Two of these members lie across a multirotor under its hub, and the landing frame hangs from them; 40 are needed a year. From the member's middle, with y along it and x away from the hub's centre, M8 bolts pass up into the hub at (3.6, ±82.6) and (-7.9, ±110.3) and down into the battery rack's posts at (0, ±178), each in a welded aluminium sleeve 14.8 mm outside, while 35 mm leg tubes are welded under it at y = ±340 and 30 mm square tubes butt on its inner side there. In a full-power climb leg and square tube together pull each end down with up to 635 N; the front member also holds a wire stay's lug, welded to the middle of its outer side, and the weather reaches all of it.

The hub's bolts are not in line, and that settles the width. Their sleeves reach from 11 mm on one side of the middle to 15.3 mm on the other. A tube 40 mm wide with 2.5 mm walls has 17.5 mm of room each way; a 30 mm tube would have the sleeves cut into its wall.

The height is 30 mm, level with the square tubes that butt on it. It is 6061 tube, sawn square to 724 mm, so the legs land fully under it. Six 15 mm holes take the sleeves, which keep the bolts from crushing the walls.

The worst section is at the outer hub bolts. There 635 N × 0.23 m = 146 N m gives about 76 MPa through the drilled section. Welding leaves about 110 MPa of yield.

CAD program (build123d, mm):

```python
"""Top cross tube. Here x runs along it and y toward the hub's centre: the brief's y and -x."""

import math
from build123d import *

BEARINGS = [22.5 + 45 * k for k in range(8)]  # of the eight arms
HUB_Z = 995
TANK_Y = 465
HANGER_BOLTS = 110
OUTER_SCREWS = [(252, -15), (252, 15)]
PILLAR_Y = 110
SKID_D = 31.75
SKID_Y = 490
LEG_X = 360
LEG_SPLAY = 9
TOP_X, TOP_W, TOP_H, TOP_T, TOP_HALF = 235, 40, 30, 2.5, 362
TOP_Z = HUB_Z - TOP_H
BEAM_W, BEAM_T, BEAM_HALF = 30, 3, 548
WAIST_Z = 400
WAIST_W = 20
BEARER, BEARER_T, BEARER_HALF = 30, 2, 442
KEEL_W, KEEL_H, KEEL_T = 50, 25, 2.5
SLEEVE_HOLE = {8: 15, 6: 11}  # a bolt passes a tube in a sleeve
POST_Y = 178
KEEL_BOLT_Y = 16
CLAMP_XS = (175, 275)


def sin(degrees):
    return math.sin(math.radians(degrees))


def cos(degrees):
    return math.cos(math.radians(degrees))


def tan(degrees):
    return math.tan(math.radians(degrees))


def polar(r, bearing, v=0):
    """The point at radius r on that bearing, v to its left."""
    return r * cos(bearing) - v * sin(bearing), r * sin(bearing) + v * cos(bearing)


def at(point, way=(0, 0, 1), across=None):
    """A place at that point, with its z along way."""
    return Location(Plane(tuple(point), x_dir=across, z_dir=tuple(way)))


BEAM_X, SOCKET_BOLT_Y = polar(OUTER_SCREWS[0][0], BEARINGS[1], OUTER_SCREWS[0][1])  # the tank beams lie under one screw of each side socket
CROSS_BOLTS = [polar(r, BEARINGS[0], v) for r, v in OUTER_SCREWS]  # and the top cross tubes under two of each front and rear one
LEG_W = (TOP_Z - SKID_D / 2) / cos(LEG_SPLAY)  # from the skid's axis to the top frame, in the plane of a pair of legs
LEG_RAKE = math.degrees(math.atan2(LEG_X - TOP_X, LEG_W))


def leg_at(z):
    """x and y of the front left leg's axis at height z."""
    w = (z - SKID_D / 2) / cos(LEG_SPLAY)
    return LEG_X - w * tan(LEG_RAKE), SKID_Y - w * sin(LEG_SPLAY)


WAIST_X, WAIST_Y = leg_at(WAIST_Z)


def box_tube(w, h, wall, length, down=(), across=(), d=SLEEVE_HOLE[8]):
    """Lies along x about its middle; holes at (x, y) down through it and at x across it."""
    with BuildPart() as tube:
        with BuildSketch(Plane.YZ):
            RectangleRounded(w, h, wall + 0.5)
            RectangleRounded(w - 2 * wall, h - 2 * wall, 0.5, mode=Mode.SUBTRACT)
        extrude(amount=length / 2, both=True)
        for place in [*(Pos(x, y) for x, y in down), *(at((x, 0, 0), (0, 1, 0)) for x in across)]:
            with Locations(place):
                Cylinder(d / 2, w + h, mode=Mode.SUBTRACT)
    return tube.part


POST_HOLES = [(s * POST_Y, 0) for s in (-1, 1)]
TUBES = {  # width, height, wall, length, holes down, holes across, their size
    "Top cross tube": (TOP_W, TOP_H, TOP_T, 2 * TOP_HALF, POST_HOLES + [(s * y, TOP_X - x) for s in (-1, 1) for x, y in CROSS_BOLTS]),
    "Top stub": (BEAM_W, TOP_H, BEAM_T, TOP_X - TOP_W / 2 - BEAM_X - BEAM_W / 2),
    "Top tie": (BEAM_W, TOP_H, BEAM_T, 2 * BEAM_X - BEAM_W),
    "Tank beam": (BEAM_W, TOP_H, BEAM_T, 2 * BEAM_HALF, [(s * y, 0) for s in (-1, 1) for y in (PILLAR_Y, SOCKET_BOLT_Y)], [s * TANK_Y + t * HANGER_BOLTS / 2 for s in (-1, 1) for t in (-1, 1)]),
    "Rack bearer": (BEARER, BEARER, BEARER_T, 2 * BEARER_HALF, POST_HOLES),
    "Keel": (KEEL_W, KEEL_H, KEEL_T, 2 * WAIST_X - WAIST_W, [(x, s * KEEL_BOLT_Y) for x in (0, *CLAMP_XS) for s in (-1, 1)], (), SLEEVE_HOLE[6]),
}

result = box_tube(*TUBES['Top cross tube'])
```
